- Stiffens the foot of a bicycle derailleur's clamp and carries the lower end of its hinge.
- Datum: the seat tube's axis (34.9 mm tube) and the lower edge of a half collar, pressed from 2.3 mm C45 sheet and drawn down from a deck above.
- A bolt ear of the same sheet runs out radially to 33 mm. Its M5 bolt is 26.5 mm from the axis and 5.1 mm above the datum edge, and pulls with 4000 N square to the ear. A nut 9.5 mm across and 4.5 mm deep sits behind the ear.
- Hinge pin: 4.9 mm, 21.8 mm from the axis, directly opposite the bolt. The swinging half's knuckle ends 0.4 mm above the datum edge. This end carries about 2500 N.
- A plastic hook 3 mm wide comes down over the collar's edge, about 110 degrees round from the ear, and must stay free. The corners of its square end are 21.2 and 21.8 mm from the axis, 105 and 113 degrees round.
- Outdoors, road salt. 1,000,000 a year.

The ear is thin sheet and would fold under 4000 N, so it needs a gusset at its foot. The collar can't have a flange there, because that would be an undercut in the draw. A separate flat plate does it, and the same plate reaches round to the hinge.

I blank it from 3 mm C45, the collar's own steel, so that the two can be welded, hardened and coated together. Under the ear it runs on past the nut, narrow at the tip and deepening toward the tube, where the bending is greatest. Behind the collar it goes out to a 25.5 mm radius. Its bore stays just clear of the tube.

The hinge eye has a 4.2 mm radius round a 5 mm hole, which leaves 1.7 mm each side: 2500 / (2 × 1.7 × 3) = 245 MPa. The hole is drilled after welding, so that the weld can't shift it. A round notch of 3.5 mm radius is there for the hook. The corners of the hook's end lie up to 3.16 mm from the notch's centre, so a 3 mm radius would foul them by 0.16 mm; this one clears them by about 0.3 mm, and still leaves 3.5 mm of plate behind it.

CAD program (FreeCAD, mm):

```python
"""Foot plate. Welded under the collar: the hinge's lower cheek, and the bolt ear's lower gusset.

The seat tube's axis is x = y = 0. z = 0 is the top of the deck, so the collar's lower edge is at z = -15.
"""

from math import acos, atan2, cos, degrees, dist, radians, sin
import FreeCAD as App
import Part
from FreeCAD import Vector


def polar(r, angle, about=(0, 0)):
    return about[0] + r * cos(radians(angle)), about[1] + r * sin(radians(angle))


def frame(origin, angle):
    """Axes turned by angle about origin: gives a function from their coordinates to the outer ones."""
    return lambda u, v: polar(v, angle + 90, polar(u, angle, origin))


COLLAR_Z = -15
EAR_ANGLE = 25
HINGE_R = 21.8
HINGE_EYE = 4.2
HINGE_BORE = 5
HINGE = polar(-HINGE_R, EAR_ANGLE)
FOOT_T, FOOT_R, FOOT_BORE, FOOT_NOTCH = 3, 25.5, (0, 0.6, -17.8), (*polar(18.8, 136), 3.5)  # under the collar; the notch clears the corners of the plastic hook
FOOT_Z = COLLAR_Z - FOOT_T


def tangent(a, b):
    """Where the common tangent leaves circle a and meets circle b, and the direction of its outward normal."""
    normal = degrees(atan2(b[1] - a[1], b[0] - a[0]) - acos((a[2] - b[2]) / dist(a[:2], b[:2])))
    return polar(a[2], normal, a), polar(b[2], normal, b), normal


def outline(z, *circles):
    """A wire bounded counter-clockwise by arcs (centre x, centre y, radius; negative if hollow), joined by tangents."""
    runs = [tangent(a, b) for a, b in zip(circles, circles[1:] + circles[:1])]
    edges = []
    for circle, before, after in zip(circles, runs[-1:] + runs[:-1], runs):
        turn = (after[2] - before[2]) % 360 - (360 if circle[2] < 0 else 0)
        middle = polar(circle[2], before[2] + turn / 2, circle)
        start, end, following = Vector(*before[1], z), Vector(*after[0], z), Vector(*after[1], z)
        edges.append(Part.Arc(start, Vector(*middle, z), end).toShape())
        edges.append(Part.LineSegment(end, following).toShape())
    return Part.Wire(edges)


along = frame((0, 0), EAR_ANGLE)
plate = Part.Face(
    outline(
        FOOT_Z,
        (*HINGE, HINGE_EYE),
        FOOT_BORE,
        (*along(22.5, 4.7), 4),
        (*along(32.5, 2.2), 1.5),
        (*along(13, 8), 13),
        (0, 0, FOOT_R),
        (*FOOT_NOTCH[:2], 7),
        (*polar(13, 180), 12.5),
    )
).extrude(Vector(0, 0, FOOT_T))
plate = plate.cut(Part.makeCylinder(FOOT_NOTCH[2], FOOT_T, Vector(*FOOT_NOTCH[:2], FOOT_Z)))

# round the notch's two mouth corners
corners = [
    e
    for e in plate.Edges
    if e.BoundBox.ZLength > FOOT_T / 2
    and dist((e.CenterOfMass.x, e.CenterOfMass.y), FOOT_NOTCH[:2]) < FOOT_NOTCH[2] + 0.1
]
plate = plate.makeFillet(1, corners)

result = plate.cut(Part.makeCylinder(HINGE_BORE / 2, FOOT_T, Vector(*HINGE, FOOT_Z)))
Part.show(result)
```
